A gripper's finger bolts to this lever, and a toggle link drives its tail. Datum is the pivot axis: x to the rear, y outward, z along the pin.

The 5 mm pivot pin is fixed in the lever and turns in plates whose inner faces are 16 mm apart. The link is 6.8 mm thick with 7 mm round ends. It works on a fixed 4 mm pin at (10, 1.5), leans up to 30° to the lever, and pushes outward with 1,092 N. The finger's shank, 9.85 mm high, starts at x = −6.5 and lies on a floor at y = 2; its M5 screws are at x = −11.5 and −21.5. At x = −78 the finger is pushed outward with 140 N.

Closed, a crosshead fills the space inside y = −6 from x = 6 rearward; it moves forward as the lever swings 90°. Behind the tail, the housing's front face stands at x = 14. Errors at the tail pin grow 7.8 times at the fingertip. Make 1,200 a year.

Wear on the sides round the pivot and thin ears at the tail ask for opposite things of one steel. 16MnCr5 gives both: milled soft, then case-hardened round the pivot only, so the ears stay tough enough for a pressed pin. Both bores and both sides are ground afterwards, and the jaw is nickel plated.

It is 15.9 mm thick, which leaves 0.05 mm to each plate. Seats 10 mm wide and 3 deep, outside and inside, make the front an H-section. At its weakest, by the corner reliefs, 140 × 70.3 N mm gives about 80 MPa.

The fork is 7 mm wide with 4.45 mm ears. Its floor slants 30° to follow the link's swing, and 1.4 mm of metal stays between it and the pivot bore; that is the thin spot. The inner face tapers toward the tail to clear the crosshead.

CAD program (OpenSCAD, mm):

```openscad
// Jaw.

$fn = 96;
eps = 0.01;

EDGE = 0.3;  // broken edges and lead-ins
PIVOT_SEAT = 4.995;
JAW_T = 15.9;
JAW_FRONT = -26;
JAW_OUT = 5;
JAW_IN = -7;
JAW_TAPER_X = -11;  // the inner face falls away from here to clear the crosshead
TAIL_X = 10;
TAIL_Y = 1.5;
EYE_R = 3.5;
FORK_W = 7;
FORK_REACH = 4;
FORK_SWING = 30;
JAW_SEAT_W = 10;
JAW_SEAT_DEPTH = 3;
JAW_SEAT_END = -6.5;
RELIEF_D = 4;  // corner reliefs of the finger seats
RELIEF_IN = 1.2;
FINGER_SCREW_XS = [-11.5, -21.5];
TAIL_PIN_SEAT = 3.998;
SIDES = [1, -1];  // toward +z, toward -z

FORK_KNEE_Y = TAIL_Y + FORK_REACH * tan(FORK_SWING / 2);
FORK_FLOOR = [
    [TAIL_X - FORK_REACH - (FORK_KNEE_Y - JAW_IN) * tan(FORK_SWING), JAW_IN],
    [TAIL_X - FORK_REACH, FORK_KNEE_Y],
    [TAIL_X - FORK_REACH, JAW_OUT + 1],
];

module jaw_outline() {
    hull() {
        polygon([
            [JAW_FRONT, JAW_OUT],
            [JAW_FRONT, JAW_IN],
            [JAW_TAPER_X, JAW_IN],
        ]);
        translate([TAIL_X, TAIL_Y]) circle(EYE_R);
    }
}

module jaw_blank() {
    hull() {
        linear_extrude(JAW_T - 2 * EDGE, center = true) jaw_outline();
        linear_extrude(JAW_T, center = true) offset(delta = -EDGE) jaw_outline();
    }
}

module finger_seat() {
    rotate([90, 0, 0])
        linear_extrude(JAW_SEAT_DEPTH + eps) {
            translate([JAW_SEAT_END + JAW_FRONT, -JAW_SEAT_W / 2])
                square([-JAW_FRONT, JAW_SEAT_W]);
            for (s = SIDES)
                translate([JAW_SEAT_END - RELIEF_IN, s * (JAW_SEAT_W / 2 - RELIEF_IN)])
                    circle(d = RELIEF_D);
        }
}

// Through the jaw, with a lead-in at both ends
module lead_in_hole(d, lead = EDGE) {
    cylinder(d = d, h = JAW_T + 2 * eps, center = true);
    for (a = [0, 180])
        rotate([a, 0, 0])
            translate([0, 0, JAW_T / 2 - lead])
                cylinder(r1 = d / 2, r2 = d / 2 + lead + eps, h = lead + eps);
}

difference() {
    jaw_blank();

    // finger seats, outside and inside
    for (y = [JAW_OUT + eps, JAW_IN + JAW_SEAT_DEPTH])
        translate([0, y, 0]) finger_seat();

    // their lead-ins
    translate([JAW_FRONT - eps, 0, 0])
        rotate([90, 0, 90])
            linear_extrude(JAW_SEAT_END - RELIEF_IN - JAW_FRONT + eps)
                for (y = [JAW_OUT, JAW_IN], s = SIDES)
                    translate([y, s * JAW_SEAT_W / 2]) circle(EDGE, $fn = 4);

    // fork for the link
    linear_extrude(FORK_W, center = true)
        polygon(concat(FORK_FLOOR, [[2 * TAIL_X, JAW_OUT + 1], [2 * TAIL_X, JAW_IN]]));

    lead_in_hole(PIVOT_SEAT);
    translate([TAIL_X, TAIL_Y, 0]) lead_in_hole(TAIL_PIN_SEAT);

    for (x = FINGER_SCREW_XS)
        translate([x, JAW_OUT + 1, 0])
            rotate([90, 0, 0])
                cylinder(r = 2.5, h = JAW_OUT - JAW_IN + 2);
}
```
